Cooling air for a mower's engine enters through a round opening of 262 mm in the top of a plastic cowl, and this piece covers it. The cowl is flat around the opening out to a radius of 155 mm from its centre. The engine below, with its turning fan screen, never comes nearer to the opening than 85 mm. At least a third of the opening must stay free for air, while leaves, twigs and fingers stay out; the piece sees rain, sun and engine vibration, carries only its own weight and a passing hand, and is made 300 times a year.

A perforated disc does the whole job, and a laser cuts outline and holes in one step without a punch tool. I choose 0.91 mm DC01, painted, since it carries almost nothing.

The disc is 286 mm across. It overlaps the opening by 12 mm all round, which gives a continuous rim for bonding and stays within the cowl's flat area.

Holes of 8.5 mm let a fingertip in, but not the whole finger. Behind round holes of 8 to 10 mm, ISO 13857 asks for 20 mm to the nearest danger, and the fan screen stays at least 85 mm away. On a square pitch of 12 mm they leave bars of 3.5 mm. The field holds 344 holes, so the free area is 344 × 56.7 = 19,500 mm², or 36% of the opening. The outermost holes end 1.5 mm inside the opening's edge, so no hole lies over the cowl. The middle stays closed but for two 4 mm holes.

CAD program (build123d, mm):

```python
"""Intake."""

import math
from build123d import *

MESH = 0.91
GRILLE_HOLE = 8.5
GRILLE_PITCH = 12
INTAKE_D = 286
INTAKE_OPEN = 262


def polar(r, degrees):
    return r * math.cos(math.radians(degrees)), r * math.sin(math.radians(degrees))


def bolt_circle(pcd, count=4, start=45):
    return [polar(pcd / 2, start + 360 * k / count) for k in range(count)]


def depth_in(points, p):
    """How far p lies inside a convex outline."""
    sides = list(zip(points, [*points[1:], points[0]]))
    turn = math.copysign(1, sum(a[0] * b[1] - b[0] * a[1] for a, b in sides))
    return min(turn * ((b[0] - a[0]) * (p[1] - a[1]) - (b[1] - a[1]) * (p[0] - a[0])) / math.dist(a, b) for a, b in sides)


def perforation(points, pitch, margin, stagger=True):
    """Hole centres of a perforated field that lie margin inside a convex outline."""
    rise = pitch * math.sin(math.radians(60)) if stagger else pitch
    span = lambda k, step: range(math.floor(min(p[k] for p in points) / step) - 1, math.ceil(max(p[k] for p in points) / step) + 1)
    spots = [((i + stagger * (j % 2) / 2) * pitch, j * rise) for j in span(1, rise) for i in span(0, pitch)]
    return [p for p in spots if depth_in(points, p) >= margin]


def holes(d, spots):
    """Round holes, to take from a sketch."""
    return [Face(Wire.make_circle(d / 2, Plane((u, v, 0)))) for u, v in spots]


reach = INTAKE_OPEN / 2
field = [p for p in perforation([(-reach, -reach), (reach, -reach), (reach, reach), (-reach, reach)], GRILLE_PITCH, 0, False)
         if 14 < math.hypot(*p) < reach - 4]
with BuildPart() as part:
    with BuildSketch():
        Circle(INTAKE_D / 2)
        add(holes(GRILLE_HOLE, field) + holes(4, bolt_circle(14, 2, -45)), mode=Mode.SUBTRACT)
    extrude(amount=MESH)

result = part.part
```
